- One of two equal straps that hold down the pivot of a jack's pump lever. They swing so that the plunger can run straight.
- Lower end: 8 mm pin through a drafted cast lug, 9.9 mm wide at the pin, whose top is 10 mm above the pin's axis. The straps go outside the lug.
- Upper end: 8 mm rivet, 62 mm above the lower pin, between two cheeks 12.6 mm apart. The straps go inside the cheeks.
- Both straps turn freely at both ends.
- When they lean 6.7° forward they must stop against the pump barrel, at a point 48 mm above the lower pin and 13.7 mm in front of it.
- Pull: 3.2 kN in each strap at rated load.
- Outdoors; 100,000 a year.

The strap has to pass outside the lug and inside the cheeks, so it needs a sideways step of 3.8 mm. Straight straps would leave only 4.2 mm between them for the lug, too thin to cast and drill well.

It is stamped from 4 mm S355 strip and bent twice by 20°, with 8 mm inside radii. The step starts 14 mm above the lower pin, 4 mm clear of the lug's top, and the holes stay on flat metal. The same strap, turned round, serves the other side.

The barrel contact lies 8 mm from the strap's centre line when it leans, which sets the 16 mm width. At the upper bend the line of pull is 2.1 mm off the strap: 3,170 × 2.1 / 42.7 mm³ + 3,170 / 64 mm² = 205 MPa. Beside the 8.2 mm holes the pull gives 3,170 / 31 mm² = 102 MPa. The strap has 0.9 mm of play at the lug, beside the pin, and 0.2 mm at the cheek.

The part in CadQuery (millimetres):

```python
"""Link. The origin is on the lower pin, in the middle plane of the linkage."""

from math import cos, radians, sin
import cadquery as cq

LUG_T = 11
PIN_HOLE = 8.2
CHEEK_GAP = 12.6
LINK_L, LINK_W, LINK_T, JOGGLE_Z, JOGGLE_ANGLE, JOGGLE_R = 62, 16, 4, 14, 20, 8
LINK_TOP_X, LINK_FOOT_X = CHEEK_GAP / 2 - 0.2 - LINK_T, LUG_T / 2 + 0.4
JOGGLE_FLAT = (LINK_FOOT_X - LINK_TOP_X - (2 * JOGGLE_R + LINK_T) * (1 - cos(radians(JOGGLE_ANGLE)))) / sin(radians(JOGGLE_ANGLE))

c, s = cos(radians(JOGGLE_ANGLE)), sin(radians(JOGGLE_ANGLE))
outer_r = JOGGLE_R + LINK_T
joggle_top = JOGGLE_Z + (2 * JOGGLE_R + LINK_T) * s + JOGGLE_FLAT * c
strip_top = joggle_top + LINK_L

# Centres of the two bends, in x
low_x = LINK_FOOT_X - JOGGLE_R
high_x = LINK_TOP_X + outer_r

# The bent strip, seen from the side
strip = (
    cq.Workplane("XZ")
    .moveTo(LINK_FOOT_X, -LINK_W)
    .lineTo(LINK_FOOT_X, JOGGLE_Z)
    .tangentArcPoint((low_x + JOGGLE_R * c, JOGGLE_Z + JOGGLE_R * s), relative=False)
    .lineTo(high_x - outer_r * c, joggle_top - outer_r * s)
    .tangentArcPoint((LINK_TOP_X, joggle_top), relative=False)
    .lineTo(LINK_TOP_X, strip_top)
    .lineTo(LINK_TOP_X + LINK_T, strip_top)
    .lineTo(LINK_TOP_X + LINK_T, joggle_top)
    .tangentArcPoint((high_x - JOGGLE_R * c, joggle_top - JOGGLE_R * s), relative=False)
    .lineTo(low_x + outer_r * c, JOGGLE_Z + outer_r * s)
    .tangentArcPoint((LINK_FOOT_X + LINK_T, JOGGLE_Z), relative=False)
    .lineTo(LINK_FOOT_X + LINK_T, -LINK_W)
    .close()
    .extrude(LINK_W, both=True)
)

# The outline with its pin holes, seen from the front
outline = (
    cq.Workplane("YZ")
    .center(0, LINK_L / 2)
    .slot2D(LINK_L + LINK_W, LINK_W, 90)
    .pushPoints([(0, -LINK_L / 2), (0, LINK_L / 2)])
    .circle(PIN_HOLE / 2)
    .extrude(LINK_W)
)

result = strip.intersect(outline)
```
